Four of these hold a spindle's frame plate above the base of a wafer aligner, each 46 mm from the spindle axis. The base's top and the plate's underside are 88 mm apart, and the posts alone set how level and how central the plate sits.

Both faces have a seat for each post: a hole 8 mm across and 1.8 mm deep, with a 4.5 mm hole through on its axis. Screw heads bear 5 mm below the base's top, and on the plate's top, 8 mm above its underside.

The plate carries about 1.5 kg (an estimate), and a blocked spindle can twist it with up to 1.2 N m. Vanes sweep out to 37 mm from the spindle axis, and a lift ring with a bore of 58 mm radius rises outside the posts. Clean air, 5 to 40 °C. We need 1,200 a year.

The posts must centre the plate as well as carry it, so each end has a turned pilot, 7.96 mm across for the 8 mm seat. The pilots are 1.5 mm long in seats 1.8 mm deep, so the shoulders bear and their 88 mm spacing sets the height.

I turn them from 6061-T6 bar and anodise them. A 12 mm body stands 3 mm clear of the vanes and 6 mm clear of the lift ring. It is stiff enough: 1.2 N m gives 1.2 / (4 x 0.046) = 6.5 N a post, and with both ends held that bends it 6.5 x 88³ / (12 x 69,000 x 1,018) = 0.005 mm.

Each end has an M4 thread 11 mm deep. An M4 x 12 from below engages 8.5 mm of it, and an M4 x 16 from above 9.5 mm. Both ends are alike, so a post cannot go in upside down.

The model, in CadQuery:

```python
"""Frame post."""

import cadquery as cq

PITCH = {2: 0.4, 2.5: 0.45, 3: 0.5, 4: 0.7, 5: 0.8}
PLAY = 0.04
EDGE = 0.3
BASE_T = 10
ROUND_POST_D = 12
ROUND_POST_THREAD = 11
FRAME_Z = 98
PILOT_D = 8
PILOT_L = 1.5


def tap(part, face, m, depth):
    """A blind thread, with the tap drill three pitches deeper."""
    return part.faces(face).workplane().cboreHole(m - PITCH[m], m, depth, depth + 3 * PITCH[m])


height, body, pilot = FRAME_Z - BASE_T, ROUND_POST_D / 2, (PILOT_D - PLAY) / 2
foot = [(0, -PILOT_L), (pilot - EDGE, -PILOT_L), (pilot, EDGE - PILOT_L), (pilot, 0), (body - EDGE, 0), (body, EDGE)]
part = (
    cq.Workplane("XZ")
    .polyline(foot + [(r, height - z) for r, z in reversed(foot)])
    .close()
    .revolve(360, (0, 0), (0, 1))
)
part = tap(part, "<Z", 4, ROUND_POST_THREAD)
part = tap(part, ">Z", 4, ROUND_POST_THREAD)

result = part
```
